The ball-shaped head of a public robot has a slot in its underside, so that it can nod 25° up and 10° down about a fixed neck 54 mm thick; this part closes the slot from inside, against fingers and view. Measured from the nod axis with the head level, the slot is 58 mm wide and runs from 20° ahead of straight down to 37° behind it, and up to 73° from straight down the ball's inner face stays at least 190.5 mm away. The part doesn't nod: it hangs from a level plate whose underside is 164.6 mm below the axis, with 3.9 mm holes 40 mm ahead of and behind the neck's centre. A finger may press on it with 20 N, and 100 are needed a year.

To stay close to a ball that swings past it, the shield has to be part of a sphere about the nod axis. Its outside radius is 188.6 mm, so at least 1.9 mm remain to the ball in every pose.

The slot's front end moves to 20 + 25 = 45° ahead when the head looks up, and its rear end to 37 + 10 = 47° behind when it looks down. The shield therefore spans 48° each way. It is 90 mm wide, which laps the 58 mm slot by 16 mm on each side.

A round hole, 55 mm across, clears the neck by 0.5 mm all round. Two 10 mm posts grow up to the plate, with 2.8 mm holes for thread-forming screws.

At 100 a year a mould for this double curve isn't worth its cost. Printed nylon powder makes dish and posts in one piece, but a 2 mm wall would be too limp for a 20 N finger. With the head looking up, the finger can press at the slot's front end, 95 mm from the front post. Even if that post held the dish over its full width (I = 530 mm⁴, E = 1700 MPa), it would sink there by 20 × 95³ / (3 × 1700 × 530) = 6 mm, and the gap to the ball would open to over 8 mm; held by 10 mm posts beside the neck's hole, it would sink further. The wall is therefore 6 mm thick, measured inward from the outside radius. That raises I to 3000 mm⁴, so that it sinks by 1.1 mm if held over its full width. If the posts, 80 mm apart, hold it only as hinges would, the strips beside the neck's hole (I = 830 mm⁴) add at most 20 × 95² × 80 / (3 × 1700 × 830) = 3.4 mm. The sink then stays below 5 mm and the gap below 7 mm. The head's frame still passes the thicker dish with 6 mm to spare.

CAD program (FreeCAD, mm):

```python
"""Neck shield. Built about the pitch axis."""

import math
import FreeCAD as App
import Part
from FreeCAD import Vector

HEAD_Z = 1353
PITCH_RISE = 18
PITCH_Z = HEAD_Z + PITCH_RISE
NECK_D = 54
T5 = 4.76
T6 = 6.35
TAPPING_HOLE = 2.8
BASE_Z, BASE_T = 100, T6
BASE_TOP = BASE_Z + BASE_T
POST_L = 228.5
DECK_Z = BASE_TOP + POST_L
DECK_TOP = DECK_Z + T5
PILLAR_L = 780
NECK_PLATE_Z = DECK_TOP + PILLAR_L
NECK_Z = NECK_PLATE_Z + T5
NECK_TOP = 82
YOKE_Z = NECK_Z + NECK_TOP
SHIELD_R, SHIELD_WALL, SHIELD_W, SHIELD_ARC, SHIELD_SCREW_Y = 188.6, 6, 90, 48, 40  # the wall is thick enough that a finger can't press it far from the ball


def sin(angle):
    return math.sin(math.radians(angle))


def ball(r):
    """A ball about the origin with its poles on the pitch axis and its seam at the top."""
    return Part.makeSphere(r, Vector(0, 0, 0), Vector(1, 0, 0))


SHIELD_SCREWS = [(0, SHIELD_SCREW_Y), (0, -SHIELD_SCREW_Y)]

screw_z = YOKE_Z - PITCH_Z
bosses = [
    Part.makeCylinder(5, 40, Vector(x, y, screw_z - 40)).common(ball(SHIELD_R - SHIELD_WALL / 2))
    for x, y in SHIELD_SCREWS
]

length = 2 * SHIELD_R * sin(SHIELD_ARC)
bottom = -SHIELD_R - 1
height = SHIELD_R / 2
outline = Part.makeBox(SHIELD_W, length, height, Vector(-SHIELD_W / 2, -length / 2, bottom))
corners = [e for e in outline.Edges if e.BoundBox.ZLength > height / 2]
outline = outline.makeFillet(35, corners)
outline = outline.cut(Part.makeCylinder(NECK_D / 2 + 0.5, height + 2, Vector(0, 0, bottom - 1)))

shield = ball(SHIELD_R).cut(ball(SHIELD_R - SHIELD_WALL)).common(outline)
shield = shield.multiFuse(bosses).removeSplitter()
for x, y in SHIELD_SCREWS:
    shield = shield.cut(Part.makeCylinder(TAPPING_HOLE / 2, 12, Vector(x, y, screw_z - 12)))

result = shield
Part.show(result)
```
